We need the body of a powered linear slide, 410 mm long, 85 mm wide and 82 mm high, 500 a year; longer ones will follow. Heights count from its underside, widths from its middle. M5 square nuts hold it to a flat bed in two rows 45 mm apart. A 20 mm guide rail sits at height 27 with M5 screws at 60 mm pitch and must be lined up sideways. Above it runs a carriage base 62 mm wide, between heights 51 and 66, whose 41 mm wide legs leave through the top. A 50 mm steel strip closes that gap, held by two 3 × 1.5 mm magnetic strips. A 25 mm belt returns between heights 9.5 and 15.5. Each end takes a block with four M5 screws, at ±35/75 and ±30/12, and two 4 mm dowels at ±31/20.5; belt pull presses it on with up to 2.7 kN. Sensors hang on M3 square nuts at height 54.

Everything along the length is constant, and the belt needs a closed tunnel, so this is an extrusion in 6063-T6, sawn to 410 mm. Longer bodies come off the same die.

The tunnel is 30 × 13.5 mm, which leaves the belt 2.5 mm each side. Its roof is 9.5 mm thick under the rail and takes the M5 threads. The rail's seat and a 2.5 mm shoulder along one edge are milled after extrusion, because the rail copies whatever it lies on.

The top opening is 43 mm, 1 mm clear of the legs each side, between lips 4.5 mm thick with grooves for the magnetic strips. Inside, the chamber is 71 mm wide where the carriage base runs and 78 mm lower down, where the walls are 3.5 mm. T-slots for M5 nuts run underneath and along both sides, with M3 slots above. The end threads are 14.5 mm deep.

CAD program (CadQuery, mm):

```python
"""Profile."""

from math import radians, tan
import cadquery as cq

BODY_W, BODY_H = 85, 82
SIDE_Y = BODY_W / 2
PROFILE_L = 410
PITCH = {3: 0.5, 4: 0.7, 5: 0.8, 6: 1, 10: 1.5}
POINT = tan(radians(59))
DOWEL_DEPTH = 6.5
DOWEL_PILOT = 3.9
DOWEL_TIGHT = 3.98
TOP_CHAMFER, FOOT_CHAMFER, MOUTH = 2, 1.5, 0.7
BIG_SLOT = (5.5, 2.5, 10, 6.5)  # T-slot for M5 square nuts: opening, lip, width, depth
SMALL_SLOT = (3.4, 1.7, 6.5, 4.2)  # T-slot for M3 square nuts
BIG_SLOT_Z, SMALL_SLOT_ZS = 18, (54, 63.5)
FOOT_SLOT_Y = 22.5
FLUTE_ZS, FLUTE_Y, FLUTE_W, FLUTE_DEEP = (7.5, 69.5, 73, 76.5), 36, 1.2, 0.5
OPENING_Y, LIP_Z, FLOOR_Z = 21.5, 77.5, 26
WALL = [(27, LIP_Z), (30, 74.5), (30, 71), (35.5, 68), (35.5, 49), (39, 46), (39, 30), (35, FLOOR_Z)]  # inside of a wall
RETURN_W, RETURN_Z = 30, (4, 17.5)  # hollow for the belt's return run
VOID_Y, VOID_Z, VOID_R = (18, 25), (10, 22.5), 2
RAIL_Z = 27
SEAT_Y = 14
SHOULDER_H = 2.5
MAGNET_W = 3
MAGNET_T = 1.5
MAGNET_Y = 24.5
MAGNET_PLAY = 0.2
TIES = [(s * y, z) for y, z in ((35, 75), (30, 12)) for s in (-1, 1)]  # screws of the end blocks
TIE_TAP = 14.5
END_DOWELS = [(s * 31, 20.5) for s in (-1, 1)]
RAIL_W = 20
RAIL_PITCH = 60
RAIL_HOLES = 7
RAIL_XS = [(k - RAIL_HOLES // 2) * RAIL_PITCH for k in range(RAIL_HOLES)]
BOTH = (-1, 1)


def stepped_hole(d, depth, pilot, pilot_depth):
    """Cutter for a bore over a drilled pilot, sunk along -X from the origin."""
    return (
        cq.Workplane("XY")
        .polyline([
            (0, 0), (0, d / 2), (-depth, d / 2), (-depth, pilot / 2),
            (-pilot_depth, pilot / 2), (-pilot_depth - pilot / 2 / POINT, 0),
        ])
        .close()
        .revolve(360, (0, 0), (1, 0))
    )


def tap_drill_depth(m, depth):
    return depth + 2.5 * PITCH[m]


def tap(m, depth):
    return stepped_hole(m, depth, m - PITCH[m], tap_drill_depth(m, depth))


def dowel_hole(d):
    return stepped_hole(d, DOWEL_DEPTH, DOWEL_PILOT, DOWEL_DEPTH + 1)


def t_slot(size):
    """Corners of a T-slot as (along the face, depth)."""
    opening, lip, width, depth = size
    half = [(opening / 2 + MOUTH, 0), (opening / 2, MOUTH), (opening / 2, lip), (width / 2, lip), (width / 2, depth)]
    return [(-a, d) for a, d in half] + half[::-1]


def profile_outline():
    """Corners of the extruded section in Y and Z."""
    flute = [(-FLUTE_W / 2, 0), (0, FLUTE_DEEP), (FLUTE_W / 2, 0)]
    marks = sorted([(BIG_SLOT_Z, t_slot(BIG_SLOT)), *((z, t_slot(SMALL_SLOT)) for z in SMALL_SLOT_ZS), *((z, flute) for z in FLUTE_ZS)])
    groove, sunk = (MAGNET_W + MAGNET_PLAY) / 2, BODY_H - MAGNET_T
    half = [*((FOOT_SLOT_Y + a, d) for a, d in t_slot(BIG_SLOT)), (SIDE_Y - FOOT_CHAMFER, 0), (SIDE_Y, FOOT_CHAMFER),
            *((SIDE_Y - d, z + a) for z, mark in marks for a, d in mark),
            (SIDE_Y, BODY_H - TOP_CHAMFER), (SIDE_Y - TOP_CHAMFER, BODY_H), *((FLUTE_Y - a, BODY_H - d) for a, d in flute),
            (MAGNET_Y + groove, BODY_H), (MAGNET_Y + groove, sunk), (MAGNET_Y - groove, sunk), (MAGNET_Y - groove, BODY_H),
            (OPENING_Y, BODY_H), (OPENING_Y, LIP_Z), *WALL, (SEAT_Y, FLOOR_Z)]
    seat = [(SEAT_Y, RAIL_Z + SHOULDER_H), (RAIL_W / 2, RAIL_Z + SHOULDER_H), (RAIL_W / 2, RAIL_Z), (-RAIL_W / 2, RAIL_Z), (-RAIL_W / 2, FLOOR_Z)]
    return [*half, *seat, *((-y, z) for y, z in half[-2::-1])]


def hollow(y, z, width, height):
    """A round-cornered hollow along the whole profile."""
    return (
        cq.Workplane("YZ")
        .center(y, z)
        .rect(width, height)
        .extrude(PROFILE_L / 2, both=True)
        .edges("|X")
        .fillet(VOID_R)
    )


profile = cq.Workplane("YZ").polyline(profile_outline()).close().extrude(PROFILE_L / 2, both=True)
profile = profile.cut(hollow(0, sum(RETURN_Z) / 2, RETURN_W, RETURN_Z[1] - RETURN_Z[0]))
for s in BOTH:
    profile = profile.cut(hollow(s * sum(VOID_Y) / 2, sum(VOID_Z) / 2, VOID_Y[1] - VOID_Y[0], VOID_Z[1] - VOID_Z[0]))

profile = (
    profile.copyWorkplane(cq.Workplane("XY", origin=(0, 0, RAIL_Z)))
    .pushPoints([(x, 0) for x in RAIL_XS])
    .hole(5, RAIL_Z - RETURN_Z[1])
)

for cutter, places in ((tap(5, TIE_TAP), TIES), (dowel_hole(DOWEL_TIGHT), END_DOWELS)):
    for y, z in places:
        end_hole = cutter.translate((PROFILE_L / 2, y, z))
        profile = profile.cut(end_hole).cut(end_hole.mirror("YZ"))

result = profile
```
